Rear end of a small drone's fuselage; it carries motor, V-tail and ventral fin. Datum: front joint plane and tail axis; s runs aft, h up.

- Front joint, glued: 68 wide, h -43 to +20; two 1.75 mm pins at ±30.4, h -11.
- Two tail panels, 35° above level: 3 mm rods at s 51 and 95, aimed at the axis. Root faces 38 from the axis, s 7 to 149, 15 thick.
- Fin below: 3 mm rods at the same s, straight down.
- A 7.8 × 2.6 servo plug passes into each panel at s 74.
- Motor plate: centre s 153, h 3.3, tipped 3°; four M3 on a 41.6 circle. It runs warm. Three 2.8 mm leads and cooling air pass it.
- Propeller's front face: s 185.
- Loads: 10 N thrust; 25 N down from the motor on landing; 120 N up at the fin's foot, s 93 to 147.
- 100 a year, used in full sun.

The skid load governs. At its rearmost, 120 N × 147 mm puts 17.6 N m on the front joint. A 0.9 mm wall there has a section modulus of about 3,000 mm³, so it sees 6 MPa, which ASA bears even across its layers. ASA also stands the sun.

It is printed upright on its front flange, with a wall of two beads. The tail roots grow out of the wall as short aerofoils, so the panels meet a flat face. Each tail rod gets 32 mm of glued socket in an octagonal sleeve.

Over the fin, a 1.2 mm gusset at each rod and a keel from the rear rod to the motor's ring spread the skid's push.

Four 8 mm wide ribs ramp out of the wall to hold the motor's inserts. They end 0.3 mm short of the plate, so that it bears on brass and not on plastic. Between them leads and air pass freely.

The model, in CadQuery:

```python
"""Tail cone. Its end cowls the motor. The mount's four bosses are ribs that grow out of the wall, tied by a ring.
Over the fin, a gusset at each rod and a keel from the rear one to that ring take the tail skid's load.
x runs to the right, y forward and z up; a station is -y. The brief's s is the station less 497, and its h is z less 129."""

import math
import cadquery as cq

TAIL_WALL = 0.9
FLANGE, FLANGE_T = 4, 1.2  # glue flanges; gussets and the tail roots' end faces are as thick
GLUE = 0.1  # bond line a side
PIN_L = 8
PIN_HOLE = 2
PIN_BOSS = 4.8
INSERT_D = 4
INSERT_L = 4
POD = [
    (0, 0, 111, 111, 111, 2, 2),
    (4, 10, 103, 119, 111, 2, 2),
    (20, 22.5, 92, 127, 110.5, 2.1, 2.2),
    (45, 33, 81, 133, 109, 2.3, 2.4),
    (70, 40, 70, 137, 106, 2.4, 2.6),
    (98, 44.5, 57, 140, 102, 2.6, 2.8),
    (135, 48.5, 43, 143.5, 97, 2.7, 2.8),
    (180, 50.5, 36, 145, 93, 2.8, 2.8),
    (226, 51, 35, 145, 91, 2.8, 2.8),
    (300, 51, 35, 145, 91, 2.8, 2.8),
    (365, 48.5, 42, 145, 94, 2.8, 2.8),
    (435, 42, 63, 146, 105, 2.6, 2.6),
    (497, 34, 86, 149, 118, 2.4, 2.4),
    (570, 29, 102, 154, 128, 2.3, 2.4),
    (648, 27, 107, 159, 133, 2.4, 2.4),
    (664, 24.5, 108.5, 157.5, 133, 2.4, 2.4),
]
TAIL_CONE = 497
POD_END = 664
KEEL_T = 0.9
EDGE = 0.9  # thickness of trailing edges
TAIL_Z, DIHEDRAL = 129, 35  # where the panels' planes meet, and their slope
TAIL_ROOT = [(16, 501, 646, 19), (28, 501.5, 646, 16), (38, 504, 646, 15)]
TAIL_X = TAIL_ROOT[-1][0]
ROD_D, ROD_FOOT = 3, 6
TAIL_RODS = [548, 592]  # stations, of the fin's rods too
TAIL_LEAD = 571  # station of the servo lead's way
FIN_GUSSET, FIN_KEEL = [(6, -2), (6, 2), (40, 22), (40, -22)], 16  # inside the tail cone
THRUST_Z, THRUST_SLOPE = 132.3, 3
MOUNT_STATION, MOUNT_CIRCLE = 650, 20.8
MOUNT_BOSS, BOSS_DEPTH, PROUD = 8, 7, 0.3  # the inserts stand proud of their bosses


def at(x, station, z):
    return cq.Vector(x, -station, z)


def block(x0, x1, s0, s1, z0, z1):
    """A box between two x, two stations and two heights."""
    return cq.Solid.makeBox(x1 - x0, s1 - s0, z1 - z0, at(x0, s1, z0))


def rod(a, b, d):
    return cq.Solid.makeCylinder(d / 2, (b - a).Length, a, b - a)


def pair(shape):
    return [shape, shape.mirror("YZ")]


def prism(points, way):
    outline = cq.Wire.makePolygon([cq.Vector(p) for p in points], close=True)
    return cq.Solid.extrudeLinear(outline, [], cq.Vector(way))


def pod_row(station):
    """The pod's row at any station, on curves that pass through the table's rows and never overshoot them."""
    places = [math.sqrt(row[0]) for row in POD]
    place = math.sqrt(station)
    rates = [[(v - u) / (q - p) for u, v in zip(a, b)] for a, b, p, q in zip(POD, POD[1:], places, places[1:])]
    slopes = [rates[0], *([2 * p * q / (p + q) if p * q > 0 else 0 for p, q in zip(a, b)] for a, b in zip(rates, rates[1:])), rates[-1]]
    k = min(max(sum(p <= place for p in places), 1), len(POD) - 1) - 1
    h = places[k + 1] - places[k]
    t = (place - places[k]) / h
    return [(1 + 2 * t) * (1 - t) ** 2 * a + t * (1 - t) ** 2 * h * p + t * t * (3 - 2 * t) * b + t * t * (t - 1) * h * q
            for a, b, p, q in zip(POD[k], POD[k + 1], slopes[k], slopes[k + 1])][1:]


def pod_section(station, inset=0):
    """The pod's outline at a station, or the one that lies inset under the skin."""
    row, ahead = pod_row(station), pod_row(station + 0.1)
    half, bottom, top = (v + way * inset * math.hypot(1, (w - v) / 0.1) for v, w, way in zip(row, ahead, (-1, 1, -1)))
    mid, edges = row[3], []
    for high, n in ((top - mid, row[4]), (bottom - mid, row[5])):
        points = []
        for k in range(13):
            c, s = math.cos(k * math.pi / 12), math.sin(k * math.pi / 12)
            r = (abs(c) ** n + abs(s) ** n) ** (1 / n)
            points.append(at(half * c / r, station, mid + high * s / r))
        tangents = [cq.Vector(0, 0, way * high * math.pi / 12) for way in (1, -1)]
        edges.append(cq.Edge.makeSpline(points, tangents=tangents, parameters=list(range(13)), scale=False))
    return cq.Wire.assembleEdges(edges)


def pod(s0, s1, inset=0):
    """The pod between two stations."""
    steps = max(round((s1 - s0) / (11 if s1 >= POD_END else 22)), 3)
    stations = [(math.sqrt(s0) + (math.sqrt(s1) - math.sqrt(s0)) * k / steps) ** 2 for k in range(1, steps)]
    return cq.Solid.makeLoft([pod_section(s, inset) for s in (s0, *stations, s1)])


def skin_point(row, t):
    """On a NACA four-digit section with a blunt trailing edge; t is the root of the share of the chord, negative on the lower skin."""
    x, leading, trailing, thick = row
    chord, u = trailing - leading, t * t
    half = 5 * thick * (0.2969 * abs(t) - 0.126 * u - 0.3516 * u**2 + 0.2843 * u**3 - 0.1036 * u**4) + EDGE / 2 * u
    return at(x, leading + u * chord, math.copysign(half, t))


def aerofoil(row, wall=0):
    """A section, or the hollow inside its wall."""
    thick = row[3]

    def point(t):
        along = skin_point(row, t + 1e-4) - skin_point(row, t - 1e-4)
        return skin_point(row, t) + cq.Vector(1, 0, 0).cross(along).normalized() * wall

    end = math.sqrt(1 - (wall - 0.05) / thick) if wall else 1
    edges = []
    for side in (1, -1):
        points = [point(side * end * k / 10) for k in range(11)]
        tangents = [(point(t + 1e-3) - point(t - 1e-3)) * (side * end * 50) for t in (0, side * end)]
        edges.append(cq.Edge.makeSpline(points, tangents=tangents, parameters=list(range(11)), scale=False))
    return cq.Wire.assembleEdges([*edges, cq.Edge.makeLine(point(end), point(-end))])


def panel(rows, wall=0):
    """A flying surface through its rows. With a wall: the hollow, which runs past the ends; the wall grows where the edge sweeps."""
    if not wall:
        return cq.Solid.makeLoft([aerofoil(row) for row in rows])
    rows = [(rows[0][0] - 0.2, *rows[0][1:]), *rows[1:-1], (rows[-1][0] + 0.2, *rows[-1][1:])]
    sweeps = [(b[1] - a[1]) / (b[0] - a[0]) for a, b in zip(rows, rows[1:])]
    return cq.Solid.makeLoft([aerofoil(row, wall * math.hypot(1, 0.7 * sweep)) for row, sweep in zip(rows, [sweeps[0], *sweeps])])


def pod_pins(station):
    half, _, _, mid = pod_row(station)[:4]
    return [at(side * (half - 3.6), station, mid) for side in (1, -1)]


def pin_bosses(station):
    """Lugs for the alignment pins, which ramp out of the wall."""
    pin = pod_pins(station)[0]
    corners = [(-PIN_BOSS / 2, -1), (-PIN_BOSS / 2, 6.5), (9, 24), (9, -1)]
    return pair(prism([at(pin.x + x, station + s, pin.z - PIN_BOSS / 2) for x, s in corners], (0, 0, PIN_BOSS)))


def sleeve(x0, x1, station, z, flats):
    """An octagonal sleeve that lies across the print."""
    r = flats / 2 / math.cos(math.pi / 8)
    angles = [math.pi / 8 * (2 * k + 1) for k in range(8)]
    return prism([at(x0, station + r * math.cos(a), z + r * math.sin(a)) for a in angles], (x1 - x0, 0, 0))


# of the motor mount; z is the shaft, pointing aft
SEAT = cq.Location(cq.Plane(origin=(0, -MOUNT_STATION, THRUST_Z), xDir=(1, 0, 0), normal=(0, -1, 0))) * cq.Location((0, 0, 0), (1, 0, 0), -THRUST_SLOPE)
FIN_PLACE = cq.Location((0, 0, TAIL_Z), (0, 1, 0), 90)
TAIL_PLACE = cq.Location((0, 0, TAIL_Z), (0, 1, 0), -DIHEDRAL)


def mount_screws():
    return [SEAT * cq.Location((0, 0, 0), (0, 0, 1), 45 + 90 * k) * cq.Location((MOUNT_CIRCLE, 0, 0)) for k in range(4)]


def tail_rod_line(station, x0, x1, d):
    return rod(at(x0, station, 0), at(x1, station, 0), d)


def vee(body):
    return pair(body.moved(TAIL_PLACE))


half, depth = MOUNT_BOSS / 2, BOSS_DEPTH
boss = prism([(x, -half, z) for x, z in ((-half, -PROUD), (12, -PROUD), (12, -depth - 20), (-half, -depth))], (0, MOUNT_BOSS, 0))
root_room = panel(TAIL_ROOT, TAIL_WALL).cut(block(TAIL_X - FLANGE_T, 60, 480, 660, -20, 20))

inside = pin_bosses(TAIL_CONE)
for station in TAIL_RODS:
    inside += vee(sleeve(-1, TAIL_X, station, 0, ROD_D + 2.6))
for station in TAIL_RODS:
    inside.append(sleeve(0, TAIL_X, station, 0, ROD_D + 2.4).moved(FIN_PLACE))
inside += [boss.moved(place) for place in mount_screws()]
for station in TAIL_RODS:
    gusset = prism([at(x, station + FLANGE_T / 2, z) for x, z in FIN_GUSSET], (0, FLANGE_T, 0))
    inside.append(gusset.moved(FIN_PLACE))
inside.append(block(FIN_KEEL, TAIL_X, TAIL_RODS[-1], MOUNT_STATION - 3, -KEEL_T / 2, KEEL_T / 2).moved(FIN_PLACE))

# a flat glue flange on the bed and a ramped ring at the motor mount
top = MOUNT_STATION - 2
ring = (
    cq.Workplane(obj=block(-60, 60, top - 9, top, 0, 175))
    .cut(cq.Solid.makeLoft([pod_section(top - 9.2, -1), pod_section(top + 2.2, FLANGE + 2)]))
    .union(block(-60, 60, TAIL_CONE - 2, TAIL_CONE + FLANGE_T, 0, 175))
    .cut(pod(TAIL_CONE - 3, POD_END + 3, FLANGE))
)

# the hollow
room = cq.Workplane(obj=pod(TAIL_CONE - 1, POD_END + 0.1, TAIL_WALL))
for body in vee(root_room):
    room = room.union(body)
room = room.cut(ring)
for body in inside:
    room = room.cut(body)

part = cq.Workplane(obj=pod(TAIL_CONE, POD_END))
for body in vee(panel(TAIL_ROOT)):
    part = part.union(body)
part = part.cut(room)

# rod sockets, the servo leads' ways, screw pockets and pin holes
for station in TAIL_RODS:
    socket = tail_rod_line(station, ROD_FOOT, TAIL_X + 1, ROD_D + 2 * GLUE)
    for body in [*vee(socket), socket.moved(FIN_PLACE)]:
        part = part.cut(body)
for body in vee(tail_rod_line(TAIL_LEAD, TAIL_X - 3, TAIL_X + 1, 9)):
    part = part.cut(body)
pocket = cq.Solid.makeCylinder(INSERT_D / 2, INSERT_L + 1.5, cq.Vector(0, 0, -INSERT_L - 1.5))
for place in mount_screws():
    part = part.cut(pocket.moved(place))
reach = cq.Vector(0, PIN_L / 2 + 0.3, 0)
for pin in pod_pins(TAIL_CONE):
    part = part.cut(rod(pin - reach, pin + reach, PIN_HOLE))

result = part
```
